Leads lie in an open slot along the top of a webcam's curved arm. This strip hides them and must come off for repair.

- The slot's centreline runs 12.15 mm straight out from the hub, turns forward through a radius of 8, and ends 13.7 mm forward of the first leg's line. Both lengths are measured to the corner of the two lines.
- At the top the slot is 3.4 wide and 1.2 deep, down to a ledge. Below the ledge it is 2.6 wide.
- At each end, a cable passage opens through the slot's end wall. Its roof lies 5.5 below the ledge.
- The leads run in the passages, from about 1.5 below the roof down.
- The surface must lie flush with the arm, painted to match.
- No tools or screws to fit it; a thin blade may lift it. For the blade, the slot's rear wall has a notch 1.6 wide and 0.4 deep, down to the ledge, centred 3 mm from the slot's hub end.
- 200,000 a year.

With no screws allowed, the strip holds itself by two snap hooks, one at each end, where the passages already offer an edge to catch under. PC-ABS bends well enough for that, takes paint and is injection moulded.

The strip is 1.2 mm thick, flush with the arm, and 0.12 mm clear of the slot on each side. Each hook reaches down from the ledge and carries a 0.4 mm barb. To click in, it bends 0.4 mm over about 6.2 mm of length at 1.1 mm thickness: 1.5 × 1.1 × 0.4 / 6.2² = 1.7 % strain, which suits a hook that is opened only for repair.

The barbs' upper faces start 0.2 mm below the roof they catch on and, sloping down, pass its edge 0.27 mm below, so they still snap in when the moulded lengths scatter. The strip can rise by that 0.27 mm before they catch.

The barbs' upper faces slope at 45°, so that the strip comes off for repair. At a friction of 0.3 any slope under 17° locks: on nearly flat faces, with a drop of 0.05 mm over their 0.47 mm, or 6°, a blade that lifts the strip would strain the hooks instead of springing them free. At 45° the faces drop 0.47 mm. The hook ends 1.4 mm below the roof, just above the leads.

The hooks are 1.9 mm wide at the ledge, inside the 2.6 mm slot. Their flanks lean 3° inward toward the tip, so that the mould's halves shut along them at an angle.

The part in CadQuery (millimetres):

```python
"""Right yoke cover. A strip with a hook at each end, which catches under the roof of a cable passage.

Z is up and -Y forward. The slot (trough) starts at the hub, at x = 13.1, y = 16.5, and ends at the ear, the arm's front end, at x = 25.25, y = 2.8. Its ledge is z = 7.5.
"""

import math
import cadquery as cq

PLAY = 0.12
BARB = 0.4  # of the covers' snap hooks
NECK_Y = 20
EAR_IN = 22.5
EAR_OUT = 28
BAND_H, YOKE_IN_Y, YOKE_IN_R, YOKE_OUT_R = 17.4, 13, 4.5, 11.5
STRIP_W, STRIP_T, STRIP_X, STRIP_Y = 3.4, 1.2, 13.1, 2.8  # the covers lie in the arms' top faces
PASSAGE_Z = (-2.6, 2)
ARM_X, ARM_Y, ARM_R = (EAR_IN + EAR_OUT) / 2, (YOKE_IN_Y + NECK_Y) / 2, (YOKE_IN_R + YOKE_OUT_R) / 2
ARM_HOOK_W = 1.9
HOOK_LEAN, CATCH_ROOM = 3, 0.2  # the covers' hooks: degrees of their flanks, and room past their barbs
BARB_Z = PASSAGE_Z[1] - CATCH_ROOM - (BARB + PLAY - 0.05)  # the barbs' upper faces slope at 45 degrees, so that a blade springs them free


def arm_strip(width, z, play=0):
    """A band along the middle of the right arm, from hub to ear."""
    half = width / 2 - play
    x, y = STRIP_X + play, STRIP_Y + play
    bend_x, bend_y = ARM_X - ARM_R, ARM_Y - ARM_R
    return (
        cq.Workplane("XY", origin=(0, 0, z))
        .moveTo(x, ARM_Y + half)
        .lineTo(bend_x, ARM_Y + half)
        .tangentArcPoint((ARM_X + half, bend_y), relative=False)
        .lineTo(ARM_X + half, y)
        .lineTo(ARM_X - half, y)
        .lineTo(ARM_X - half, bend_y)
        .tangentArcPoint((bend_x, ARM_Y - half), relative=False)
        .lineTo(x, ARM_Y - half)
        .close()
    )


def arm_hooks(*section):
    """A section (along the arm, height) at both ends of the right trough. Its flanks lean in from the ledge down, so that the mould's halves shut at an angle."""
    ledge, root = BAND_H / 2 - STRIP_T, ARM_HOOK_W / 2
    tip = root - ledge * math.tan(math.radians(HOOK_LEAN))
    flanks = (
        cq.Workplane("YZ")
        .polyline([(-tip, 0), (tip, 0), (root, ledge), (-root, ledge)])
        .close()
        .extrude(5, both=True)
    )
    hook = cq.Workplane("XZ").polyline(section).close().extrude(ARM_HOOK_W, both=True).intersect(flanks)
    return [
        hook.translate((STRIP_X, ARM_Y, 0)),
        hook.rotate((0, 0, 0), (0, 0, 1), 90).translate((ARM_X, STRIP_Y, 0)),
    ]


top, roof = BAND_H / 2, PASSAGE_Z[1]
hook = [(PLAY, top - STRIP_T), (PLAY - 0.05, roof - CATCH_ROOM), (-BARB, BARB_Z), (-BARB, BARB_Z - 0.2), (0.25, roof - 1.4), (1.15, roof - 1.4), (1.3, top - STRIP_T)]
cover = arm_strip(STRIP_W, top - STRIP_T, PLAY).extrude(STRIP_T)
for arm_hook in arm_hooks(*hook):
    cover = cover.union(arm_hook)

result = cover
```
